Inside a mower's control box, 0.7 kg of electronics must sit above the batteries, on a shelf lowered in from the top. From the middle of the box's floor, the side walls' inner faces are at x = ±114.1, with screw holes for M5 at y = ±60, height 115. The units stand at height 130 and battery fittings reach 116.5. An 80 mm square fan, 25 thick, is centred on the wall at -x and crosses the shelf's level. Nuts stick out of the side walls at y = -93. Leads pass behind, before a rear wall at y = 103, and a rubber trim, 1.5 thick, covers the shelf's rear edge so that it can't chafe them. Units take eight M4 screws, a circuit board four M3 posts. The engine shakes everything. 400 a year.

A plate with both sides folded down gives the wall screws something to hold, and the screwed folds partly keep its ends from tilting. I laser-cut it from 2 mm DC01. It is 227.6 wide, which leaves 0.3 mm at each wall, and the flanges are 24 deep. They don't stiffen the span from wall to wall: there the flat sheet carries 1.3 kg, its own weight included. It would ring at about 63 Hz on hinged ends and 144 Hz on fixed ones. The engine's main shaking, 53 Hz at 3200 rpm, lies below both, but only 10 Hz below the first, and its weaker shaking at 107 Hz lies between, so a loaded shelf should be tried on a running mower first.

It runs from y = -96 to 74, so 27.5 mm stay open behind the trim for the leads. A notch 84 long lets the fan through, with 2 mm at each end. It cuts that flange in two, but both pieces keep their screw. The front corners are cut away to pass the nuts on the way down.

All threads are in pressed-in nuts and standoffs, because nobody can reach underneath once the shelf is in: 5.4 mm holes for M4, 6.4 for M5 in the flanges, and 4.2 for the board's standoffs.

The part in OpenSCAD (millimetres):

```openscad
// Shelf. Carries the electronics over the batteries, and is notched round the fan and the tub's nuts. Origin on its top.

$fn = 96;
eps = 0.01;

// self-clinching nuts: hole
CLINCH_4 = 5.4;
CLINCH_5 = 6.4;
BOX_W = 236;
HOOD_T = 1.5;
HOOD_PLAY = 0.4;
TUB_T = 2;
SHELF_PLAY = 0.3;
TUB_W = BOX_W - 2 * (HOOD_T + HOOD_PLAY);
SHELF_Z = 130;
SHELF_Y = [-96, 74];
SHELF_FLANGE = 24;
SHELF_SCREWS = [[-60, 115], [60, 115]];
FAN = 80;
FAN_T = 25;
DRIVER_AT = [-44, -38];
DRIVER_HOLES = [for (x = [-30, 30], y = [-49, 49]) [x, y]];
BLOCK_AT = [-38, 55];
BLOCK_PITCH = 80;
BRAKE_AT = [48, 55];
BRAKE_PITCH = 68;
BOARD_AT = [53, -25];
BOARD_HOLES = [for (x = [-44, 44], y = [-59, 59]) [x, y]];
STANDOFF_D = 4.2;

SHELF_THREADS = concat(
    [for (p = DRIVER_HOLES) DRIVER_AT + p],
    [for (s = [-1, 1]) BLOCK_AT + [s * BLOCK_PITCH / 2, 0]],
    [for (s = [-1, 1]) BRAKE_AT + [s * BRAKE_PITCH / 2, 0]]
);
STANDOFFS = [for (p = BOARD_HOLES) BOARD_AT + p];

wall = TUB_W / 2 - 1.5 * TUB_T - SHELF_PLAY;  // middle of the flange's sheet

// A rectangle that hangs from y = 0, with its top corners round.
module round_top(width, height, radius) {
    hull() {
        for (s = [-1, 1])
            translate([s * (width / 2 - radius), -radius])
                circle(radius);
        translate([-width / 2, -height])
            square([width, height - radius]);
    }
}

// The section of the bent sheet, with an inside radius of TUB_T at each bend.
module section() {
    difference() {
        round_top(2 * wall + TUB_T, SHELF_FLANGE, 2 * TUB_T);
        translate([0, -TUB_T])
            round_top(2 * wall - TUB_T, SHELF_FLANGE, TUB_T);
    }
}

module rounded_rectangle(width, height, radius) {
    offset(r = radius)
        square([width - 2 * radius, height - 2 * radius], center = true);
}

module holes(points, d) {
    for (p = points)
        translate([p[0], p[1], -TUB_T - eps])
            cylinder(d = d, h = TUB_T + 2 * eps);
}

difference() {
    translate([0, SHELF_Y[1], 0])
        rotate([90, 0, 0])
            linear_extrude(SHELF_Y[1] - SHELF_Y[0])
                section();

    translate([0, 0, -SHELF_FLANGE - eps])
        linear_extrude(SHELF_FLANGE + 2 * eps) {
            translate([-wall, 0])
                rounded_rectangle(2 * FAN_T + 4, FAN + 4, 3);
            for (s = [-1, 1])
                translate([s * wall, SHELF_Y[0]])
                    rounded_rectangle(14, 24, 2);
        }

    holes(SHELF_THREADS, CLINCH_4);
    holes(STANDOFFS, STANDOFF_D);

    for (p = SHELF_SCREWS)
        translate([0, p[0], p[1] - SHELF_Z])
            rotate([90, 0, 90])
                cylinder(d = CLINCH_5, h = 2 * BOX_W, center = true);
}
```
